Inside the bridge of a dispensing robot, a ball nut pushes a small carriage table. This part joins nut, table and tool head.

Measure from the screw's axis (y to the back, z up) and the table's middle (x).

- Table: 38 wide in x, y -24 to 55, top face at z -17, tapped where needed.
- Nut: body 28 across, flange seat at x -15. Four M5 screws at y ±16.5, z ±9.5.
- The head's back plate bears on a face at y -42, x ±35, z -9 to 22. It must return to the same place after removal.
- A fixed cover stands at y -30 to -31.5, with its top at z -14; its screw heads reach y -33.2. A roof lies at z 30.
- A steel flag, 2 thick, bolts on at the back and passes switches whose faces are at y 49.5.
- Loads: 1080 N along x; a 3.7 kg head 40 in front of the face, and 3 kg at 103, both stopped at 42 m/s² along x.
- 100 a year.

One block does three jobs here, because every joint between nut and needle would add play. It is milled from 6061.

In plan it is a T. The stem, 34 wide, stands on the table and is bored 28.6 for the nut. In front of the table its underside is cut away up to z -9, so it reaches over the fixed cover with 5 mm to spare. There it ends in the bar of the T, 70 wide and 9 thick. Fillets of 7.5 mm join the two where the head's weight bends them.

That weight gives 3.7 x 9.8 x 0.04 + 3 x 9.8 x 0.103 = 4.5 N m on the front face. Four M5 threads in two rows 16 apart take it with about 140 N each. A hard stop adds 42 x (3.7 x 0.04 + 3 x 0.103) = 19.2 N m sideways, about 170 N per screw over their 56 mm of width. Two 4 mm dowels bring the head back to its place.

Three M5 screws go down into the table, with sunk heads under the roof. The back ends at y 46, so the flag passes the switches at 1.5 mm.

CAD program (FreeCAD, mm):

```python
"""X nut bracket. Holds the nut, and reaches out over the front cover to carry the head."""

import math
import FreeCAD as App
import Part
from FreeCAD import Vector

DOWN = Vector(0, 0, -1)
RIGHT = Vector(1, 0, 0)
BACK = Vector(0, 1, 0)
FRONT = Vector(0, -1, 0)
BOTH = (-1, 1)
PITCH = {3: 0.5, 4: 0.7, 5: 0.8, 10: 1.5}
CLEAR = {3: 3.4, 4: 4.5, 5: 5.5}
HEAD_ROOM = {3: 6.5, 4: 7.5, 5: 9.5}
LEAD_IN = 0.5
DRIVEN = 0.02
PLATE = 10
RAIL_15 = dict(w=15, h=15, waist=11, pitch=60, m=4, sink=5.3, top=28, gap=4.3, wide=34, long=56.6, steel=38.8, along=26, across=26, deep=5)
CAP_T = 3
NUT_16 = dict(d=16, body=28, long=37, flange=48, flats=40, thick=10, pcd=38, m=5)
X_NUT, X_NUT_ANGLES = {**NUT_16, "flats": 32}, (30, 150, 210, 330)  # its narrow flange clears the table
BUFFER_T = 5
OVERRUN = 7
FLAG_PITCH = 12
FLAG_EDGE = 6
X_TRAVEL = 400
BEAM_X = 237
BEAM_FLOOR = -55
TABLE_Z, TABLE_X, TABLE_Y = BEAM_FLOOR + RAIL_15["top"], 19, (-24, 55)
BRACKET_Y, BRACKET_TOP, ARM_Z, ARM_X, ARM_T = (-42, 46), 22, -9, 35, 9
BRACKET_SCREWS, ARM_SCREWS = [(4, -18.5), (-7, 35), (11, 35)], [(s * 28, z) for s in BOTH for z in (-1.5, 14.5)]
ARM_DOWELS, X_NUT_X = [(s * 28, 6.5) for s in BOTH], BEAM_X - CAP_T - BUFFER_T - OVERRUN - X_TRAVEL / 2 - X_NUT["long"]


def slab(xs, ys, zs):
    return Part.makeBox(xs[1] - xs[0], ys[1] - ys[0], zs[1] - zs[0], Vector(xs[0], ys[0], zs[0]))


def drill(part, points, way, d, depth):
    return part.cut([Part.makeCylinder(d / 2, depth, Vector(*p), way) for p in points])


def tap(part, points, way, m, depth):
    """A blind thread; the core hole goes two pitches deeper."""
    part = drill(part, points, way, m, depth)
    return drill(part, points, way, m - PITCH[m], depth + 2 * PITCH[m])


def counterbore(part, points, way, m, sink, depth):
    part = drill(part, points, way, CLEAR[m], depth)
    return drill(part, points, way, HEAD_ROOM[m], sink)


def seat(part, points, way, d, depth):
    """A reamed or bored seat with its lead-in."""
    part = drill(part, points, way, d, depth)
    return part.cut([Part.makeCone(d / 2 + LEAD_IN, d / 2, LEAD_IN, Vector(*p), way) for p in points])


def outline(z, *corners):
    """A level face through square corners (u, v) or (u, v, radius)."""
    points = [Vector(c[0], c[1], z) for c in corners]
    bends = []
    for i, (u, v, *radius) in enumerate(corners):
        p = points[i]
        if radius:
            r = radius[0]
            before = (points[i - 1] - p).normalize()
            after = (points[(i + 1) % len(points)] - p).normalize()
            middle = p + (before + after) * (r * (1 - math.sqrt(0.5)))
            bends.append((p + before * r, middle, p + after * r))
        else:
            bends.append((p,))
    edges = []
    for i, bend in enumerate(bends):
        edges.append(Part.LineSegment(bends[i - 1][-1], bend[0]).toShape())
        if len(bend) == 3:
            edges.append(Part.Arc(*bend).toShape())
    return Part.Face(Part.Wire(edges))


def bolt_circle(pcd, angles=(45, 135, 225, 315)):
    return [(pcd / 2 * math.cos(math.radians(a)), pcd / 2 * math.sin(math.radians(a))) for a in angles]


X_NUT_HOLES = bolt_circle(X_NUT["pcd"], X_NUT_ANGLES)

(front, back), neck, low = BRACKET_Y, BRACKET_Y[0] + ARM_T, TABLE_Z + PLATE
profile = outline(low, (-ARM_X, front), (ARM_X, front), (ARM_X, neck), (TABLE_X, neck, 7.5), (TABLE_X, back), (X_NUT_X, back), (X_NUT_X, neck, 7.5), (-ARM_X, neck))
bracket = profile.extrude(Vector(0, 0, BRACKET_TOP - low))
bracket = bracket.cut(slab((-ARM_X, ARM_X), (front, TABLE_Y[0]), (low, ARM_Z)))
bracket = drill(bracket, [(-TABLE_X, 0, 0)], RIGHT, NUT_16["body"] + 0.6, 2 * TABLE_X)
bracket = tap(bracket, [(X_NUT_X, y, z) for y, z in X_NUT_HOLES], RIGHT, 5, 12)
bracket = counterbore(bracket, [(x, y, BRACKET_TOP) for x, y in BRACKET_SCREWS], DOWN, 5, 8, BRACKET_TOP - low)
bracket = drill(bracket, [(x, front, z) for x, z in ARM_SCREWS], BACK, 5, ARM_T + 1)
bracket = seat(bracket, [(x, front, z) for x, z in ARM_DOWELS], BACK, 4 - DRIVEN, ARM_T + 1)
bracket = tap(bracket, [(s * FLAG_PITCH / 2, back, ARM_Z + FLAG_EDGE) for s in BOTH], FRONT, 3, 6)

result = bracket.removeSplitter()
Part.show(result)
```
